A 5.8 kg robot patrols at 0.3 m/s and will run into posts and walls. This part meets them first, passes the blow to rubber buffers and presses two stop switches. Sizes in mm; y from the robot's middle, z from the floor.
- Nose face to protect: 196 wide, from z 99.5 to 147.
- Four buffers with M4 threads at y ±60, z 110 and 136. Their front ends stand 6.5 ahead of the nose. Together they give about 110 N/mm.
- Switch plungers touch the back at y -45, z 110 and at y 45, z 136. They give 4 mm.
- A cover edge behind, down to z 146.5, leaves 4 mm of travel.
- Blow: 0.26 J, from a wall or a single post; 300 N when spread.
- Wet litter and ammonia; it is scraped daily.
- 60 a year.

Nothing here needs a third dimension, so the plate is cut flat by laser from 5 mm acetal, which is tough, slippery and unharmed by wet litter. It measures 190 x 56 with corners of 9. It overlaps the nose face below, but ends 2 short of it above and 3 short on either side. Any post thicker than 6 that heads for the face still meets the plate first; one farther out strikes the tub's corner, which this plate does not guard. The ends are notched 5 deep.

A wall loads the buffers evenly: the square root of 2 x 0.26 J x 110,000 N/m is 240 N, with 2.2 mm of travel.

A post at the middle also bends the plate over the 120 mm between buffers. The plate's own 45 N/mm then acts in series with the rubber. The blow falls to about 129 N and the stress is 129 x 120 / 4 / 233 mm³ = 17 MPa, but the travel rises to 4.0 mm. That alone would use up the 4 mm before the cover edge.

A post at one end, 35 outside the buffers, needs more. The tilting rubber gives (1 + 95² / 60²) / 110 = 0.032 mm/N and the plate 0.039, so the travel is the square root of 2 x 260 N mm x 0.071 mm/N, or 6.1 mm. A plate 62 high, up to z 151, would cover the whole height of the face and be stiffer, but it would still need 5.9 mm and strike the cover edge after 4. The top edge therefore lies at z 145, 1.5 below the cover's, and the corners are 9, so that the notches' rounding fits below the upper ones. The plate passes under the cover and has 6.5 mm to the nose, of which a post at the end takes 6.1; the switches are pressed 3.1 mm at most. The top 2 of the nose face are left bare, but walls and upright posts still meet the plate first: even pressed by 6.1, its front stands 5.4 ahead of the nose. Posts still have to be tested.

Four holes of 4.5 take M4 screws with low heads.

CAD program (build123d, mm):

```python
"""Bumper plate. Its back lies on z = 0 and z points forward; x is the robot's y, and y = 0 lies 120 above the floor."""

from build123d import *

BUMPER_W = 190
BUMPER_H = 56
BUMPER_DOWN = 3  # the top edge, 145 above the floor, passes under the cover
BUMPER_T = 5
BUMPER_R = 9  # leaves room for the rounding of the notches
SPACER_PITCH = (120, 26)
SPACER_UP = 3
BUMPER_HOLE = 4.5
CUT = Mode.SUBTRACT


def corners(pitch, at=(0, 0)):
    """The four points of a rectangular pattern."""
    return [(at[0] + i * pitch[0] / 2, at[1] + j * pitch[1] / 2) for i in (-1, 1) for j in (-1, 1)]


BUMPER_HOLES = corners(SPACER_PITCH, (0, SPACER_UP))


def bumper_outline():
    with BuildSketch() as outline:
        with Locations((0, -BUMPER_DOWN)):
            RectangleRounded(BUMPER_W, BUMPER_H, BUMPER_R)
        with Locations(*[(way * (BUMPER_W / 2 + 6), SPACER_UP) for way in (-1, 1)]):
            Circle(11, mode=CUT)
        fillet([v for v in outline.vertices() if abs(v.Y - SPACER_UP) < 11], 8)
        with Locations(*BUMPER_HOLES):
            Circle(BUMPER_HOLE / 2, mode=CUT)
    return outline.sketch


with BuildPart() as plate:
    extrude(bumper_outline(), amount=BUMPER_T)

result = plate.part
```
